- Connects a crank to the diaphragm of a small air pump.
- Datum: the crank bearing's centre. X points to the diaphragm, Z along the crank's axis.
- Bearing: outer ring Ø7, from Z-1.5 to Z1.5, pushed in from below. Its inner ring and a Ø4.1 shoulder turn with the crank. Above Z2.7 a Ø6.5 crank hub turns.
- Diaphragm: 1.0 thick at the hub, hole Ø3.8, lying against the rod at X13. It should be squeezed 10 to 25%.
- Clamp plate on its far side: Ø7, 1.6 thick, held by a countersunk 2 x 8 screw for plastics.
- The rod passes through a bore of Ø14 at assembly and works in it from X8 to X13.
- Load: 6 N push and pull, 75 times a second, swinging 2.2° each way.
- Annual need: 20,000.

Millions of small load reversals suit acetal, which resists fatigue and is light enough to shake little.

The bearing presses into a ring of Ø9.4 with 0.08 of interference. A shoulder 0.8 thick and 0.5 deep stops the outer ring from above and leaves the turning shoulder free. The ring ends at Z2.3, 0.4 short of the crank hub, and passes the 14 mm bore.

At the other end, a Ø7 head supports the diaphragm. A spigot 0.8 high stands through its hole and stops the clamp plate, so the 1.0 mm rubber is squeezed exactly 20% however hard the screw is driven. The screw's pilot is 1.6 wide and 7.1 deep from the spigot's end, inside a shank of Ø4.2.

The shank narrows to about Ø2.6 where it meets the ring. There 6 N on 5.5 mm² gives 1.1 MPa.

The part in CadQuery (millimetres):

```python
"""Pump rod."""

import cadquery as cq

RIB = 1.2
ROD_L = 13
PISTON_HEAD = 7
BEARING_D = 7
BEARING_W = 3
RUBBER_GAP = 0.8
SPIGOT_D = 3.8

ring = (
    cq.Workplane("XY", origin=(0, 0, -BEARING_W / 2))
    .circle(BEARING_D / 2 + RIB)
    .extrude(BEARING_W + 0.8)
)

# (x, radius) corners, measured from the piston face
shaft = (
    cq.Workplane("XY", origin=(ROD_L, 0, 0))
    .polyline([
        (RUBBER_GAP, 0), (RUBBER_GAP, SPIGOT_D / 2), (0, SPIGOT_D / 2),  # the clamp plate lands on this spigot
        (0, PISTON_HEAD / 2), (-1.2, PISTON_HEAD / 2), (-1.8, 2.1), (-7, 2.1),
        (-8.5, 1.2), (1 - ROD_L, 1.2), (1 - ROD_L, 0),
    ])
    .close()
    .revolve(360, (0, 0, 0), (1, 0, 0))
)
screw_hole = cq.Workplane("YZ", origin=(ROD_L, 0, 0)).circle(0.8).extrude(6.3, both=True)

bearing = cq.Workplane("XY").circle(BEARING_D / 2 - 0.04).extrude(BEARING_W / 2, both=True)
# leaves a shoulder for the outer ring
bore = cq.Workplane("XY").circle(BEARING_D / 2 - 0.5).extrude(BEARING_W * 2, both=True)

result = ring.union(shaft).cut(screw_hole).cut(bearing).cut(bore)
```
